Two of these plates, side by side, form the fixed post of a small water-driven toy excavator. All positions are from the middle of the plate's foot, at the base's top face.
- A 2 mm steel rod passes 38 mm up and 6 mm ahead. It carries the lifting syringe.
- A second 2 mm rod passes 91 mm up and 0 mm ahead. It carries the boom. Both must turn freely.
- The base is 2.5 mm thick, with a slot of 19.3 × 2.8 mm centred under the plate. Below it there is 3 mm of free height.
- If somebody holds the arm while an adult pushes, each plate is bent forward by 0.73 N·m from the lower rod down to the foot.
- The buyer fits it with a screwdriver, without glue, and can remove it again.
- Yearly need: 40,000.

The bending runs right down to the foot, so the plate tapers from 24 mm there to 14.5 mm at the top, 98 mm up. At the lower rod it is 20.3 mm wide, and with the hole taken out 0.73 N·m gives about 5 MPa, which is low for plywood. It is laser-cut from 2.5 mm sheet, which suits the 2.8 mm slot.

The rod holes are 2.3 mm, for free turning without bushes. A tab 19 mm wide enters the base and stops 0.2 mm short of its underside. Two slits of 1.7 mm, 12 mm apart, take 2.3 × 6 mm washer-head screws, which cut their thread into the cheeks. The slits run 4 mm past the shoulder and the screws reach 3.5 mm. When the plate tilts about its front corner, the rear screw is pulled with about 37 N. That grip needs a test.

The model, in CadQuery:

```python
"""Post plate."""

import cadquery as cq

PLY = 2.5  # basswood model plywood
PLAY = 0.3  # of a tab in its slot, and of a rod in its hole
TAB_H = 2.3  # ends under the face, so that a screw's head bears on the slotted plate
TAB_LEAD = 0.4
SLIT_W = 1.7  # a screw cuts its thread into both cheeks of the slit
SLIT_DEPTH = 4  # from the shoulder
ROD_D = 2
PIVOT_D = ROD_D + PLAY
POST_FOOT, POST_TOP = 24, 14.5
POST_H, POST_R = 98, 4
POST_TAB = 19
POST_SCREW_PITCH = 12
P1_AHEAD, P1_HEIGHT = 6, 38
P2_HEIGHT = 91


def tab(width):
    """A tab on a shoulder that runs along X, pointing to -Y."""
    return (
        cq.Workplane("XY")
        .rect(width, TAB_H)
        .extrude(PLY)
        .edges("|Z and <Y")
        .chamfer(TAB_LEAD)
        .translate((0, -TAB_H / 2, 0))
    )


def screw_slits():
    """The slits through a tab and on past its shoulder."""
    y = (SLIT_DEPTH - TAB_H) / 2
    return (
        cq.Workplane("XY")
        .pushPoints([(-POST_SCREW_PITCH / 2, y), (POST_SCREW_PITCH / 2, y)])
        .rect(SLIT_W, SLIT_DEPTH + TAB_H)
        .extrude(PLY)
    )


plate = (
    cq.Workplane("XY")
    .polyline([(-POST_FOOT / 2, 0), (POST_FOOT / 2, 0), (POST_TOP / 2, POST_H), (-POST_TOP / 2, POST_H)])
    .close()
    .extrude(PLY)
    .edges("|Z and >Y")
    .fillet(POST_R)
    .union(tab(POST_TAB))
    .cut(screw_slits())
)
pivots = (
    cq.Workplane("XY")
    .pushPoints([(P1_AHEAD, P1_HEIGHT), (0, P2_HEIGHT)])
    .circle(PIVOT_D / 2)
    .extrude(PLY)
)

result = plate.cut(pivots)
```
